If a watch is knocked, its pallet lever must not cross to the other side before the balance returns; this part prevents that by standing close to a safety roller on the balance. Along the lever's centreline from its pivot, and in height from its underside, the lever offers a 0.19 mm hole through its 0.2 mm thickness at 1.85; the roller, 1.04 mm across, has its axis at 3.10 and spans −0.30 to −0.10, with a notch of 0.7 mm diameter centred 0.72 from that axis to let the part through. The lever swings 7.5° each way, a 0.36 mm ruby pin sweeps over at 2.40 with its lower end at −0.05, and the plate lies at −0.50. Only light touches occur; 200,000 are wanted yearly.

The hole is vertical and the roller lies lower and ahead, so a bent wire reaches it in one piece. It is 0.2 mm brass C260, pressed 0.01 mm tight into the lever.

The straight leg fills the lever's thickness. The bend, of 0.2 mm radius, starts right at the underside and brings the wire level at −0.20, the middle of the roller. There its top is 0.05 mm under the ruby pin and its bottom 0.2 mm above the plate.

The tip ends at 2.67. With the lever fully over it stands about 0.04 mm off the roller, and in the middle of the swing it passes through the notch with 0.06 mm to spare.

Both ends are pointed by 0.08 mm. In front this gives a narrow tip for the notch; on top it leads the wire into its hole.

The model, in FreeCAD:

```python
"""Guard pin."""

import math

import FreeCAD as App
import Part
from FreeCAD import Vector

WHEEL_T = 0.2
GUARD_D, GUARD_X, GUARD_TIP, GUARD_BEND, GUARD_POINT = 0.2, 1.85, 2.67, 0.2, 0.08  # 0.04 off the safety roller

top = WHEEL_T + GUARD_POINT
start = Vector(GUARD_X, 0, top)
bend_start = Vector(GUARD_X, 0, 0)
bend_end = Vector(GUARD_X + GUARD_BEND, 0, -GUARD_BEND)
tip = Vector(GUARD_TIP, 0, -GUARD_BEND)
s = GUARD_BEND * math.sqrt(0.5)
bend_mid = Vector(GUARD_X + GUARD_BEND - s, 0, -s)
path = Part.Wire([
    Part.LineSegment(start, bend_start).toShape(),
    Part.Arc(bend_start, bend_mid, bend_end).toShape(),
    Part.LineSegment(bend_end, tip).toShape(),
])

profile = Part.Wire([Part.Circle(start, Vector(0, 0, 1), GUARD_D / 2).toShape()])
dart = path.makePipeShell([profile], True, False)
ends = [e for f in dart.Faces if isinstance(f.Surface, Part.Plane) for e in f.Edges]
dart = dart.makeChamfer(GUARD_POINT, ends)

result = dart
Part.show(result)
```
